A 12 mm shaft in a robot's wrist needs a bearing just beyond its bevel pinion. Depths count inward from the wrist housing's front face. The housing has a round seat there, 116 mm across and 6 deep, with a 112 mm bore behind it, and a flat lid closes the front. The ball bearing, 12 x 28 x 8, lies between 12 and 20 mm deep, with a 15.5 mm circlip on the shaft at either side. It carries 0.4 kN across the shaft and 0.1 kN of thrust inward, at 3000 rpm in grease. Farther than 24 mm from the shaft, a crossing bevel gear comes to within 22 mm of the front face. One per robot, 20 a year.

The bearing sits deeper than the housing's seat, so the part is a disc with a hub behind it. I turn it from 6061 bar; twenty a year suits a lathe.

The disc is 6 mm thick and fills the seat flush, so the lid keeps it in without screws of its own. Flush, it isn't clamped, and needn't be: on the ledge the thrust alone gives about 100 N x 0.1 x 57 mm = 0.57 N m of friction, and the bearing's drag is only some 0.02 N m. At 115.92 mm it has 0.08 mm of play. Thrust goes into the 2 mm ledge behind it. The hub is 40 mm across and ends 23 mm deep, which keeps its 20 mm radius inside the crossing gear. The bearing's seat is 27.98 mm, a light press fit. Behind it stands a shoulder 3 mm thick with a 22 mm hole, which takes the thrust and lets the circlip turn freely. In front the bore opens to 30 mm, so the bearing slides in easily up to its seat.

CAD program (OpenSCAD, mm):

```openscad
// Shaft support.

$fn = 192;

BEARING_6001 = [12, 28, 8];  // bore, outside, width
SLIP = 0.04;
TIGHT = 0.02;
NECK_FRONT = -120;
SUPPORT = [116, 6, 40];  // rim, thickness, hub
SUPPORT_BEARING_Y = -140;

// The disc in the wrist housing's mouth that carries the 12 mm shaft just past its pinion;
// z runs outward along the wrist, and the housing's front face is at z = -120.
module support_profile() {
    thick = SUPPORT[1];
    hub = SUPPORT[2];
    wide = BEARING_6001[2];
    y = SUPPORT_BEARING_Y;
    r = SUPPORT[0] / 2 - SLIP;
    bore = (BEARING_6001[1] - TIGHT) / 2;

    polygon([
        [bore - 3, y - 3],
        [hub / 2, y - 3],
        [hub / 2, NECK_FRONT - thick],
        [r - 0.5, NECK_FRONT - thick],
        [r, NECK_FRONT - thick + 0.5],
        [r, NECK_FRONT],
        [bore + 1, NECK_FRONT],
        [bore + 1, y + wide + 1],
        [bore, y + wide],
        [bore, y],
        [bore - 3, y]
    ]);
}

module support() {
    rotate_extrude() support_profile();
}

support();
```
